Between a lock nut and a ball bearing on a ball screw's journal we need a ring that passes the clamping force to the bearing's inner ring and touches nothing else.

The journal is 30 mm and carries an M30 x 1.5 thread that ends 1 mm before the bearing. The inner ring's flat face runs from 32 to 41 mm in diameter; just outside it is the seal, which stands still. The lock nut is 45 mm across. Ring and nut turn inside a fixed cap with a 54 mm bore. The screw's peak thrust of 3.1 kN passes through the ring, on top of the nut's clamping force. It runs at up to 500 rpm. One per machine, 120 machines a year.

The nut is wider than the inner ring, so on its own it would reach over the seal. A ring of 39 mm stays inside the 41 mm face and clears the cap's bore by 7.5 mm all round.

The bore is 30.1, so it slides over the thread and still sits central on the journal. A length of 4 mm holds the nut off the bearing and bridges the thread's end.

On the bearing side both edges have 0.8 mm chamfers. The inner one opens to 31.7 mm, just inside the flat face. What bears is the band from 32 to 37.4 mm, 294 mm², so the peak thrust adds 11 MPa. C45 carries that and the clamping without marking.

It is a plain turned part: bore and faces made in one holding come out square, and a skew face would bend the journal as the nut is tightened.

The model, in CadQuery:

```python
"""X spacer."""

import cadquery as cq

LEAD_IN = 0.8  # chamfer at bores and shaft ends
SPACER_L = 4
X = dict(journal=30, land=41)  # bearings 7206 and 6206

result = (
    cq.Workplane("XY")
    .circle((X["land"] - 2) / 2)
    .circle((X["journal"] + 0.1) / 2)
    .extrude(SPACER_L)
    .faces(">Z")
    .edges()
    .chamfer(LEAD_IN)
)
```
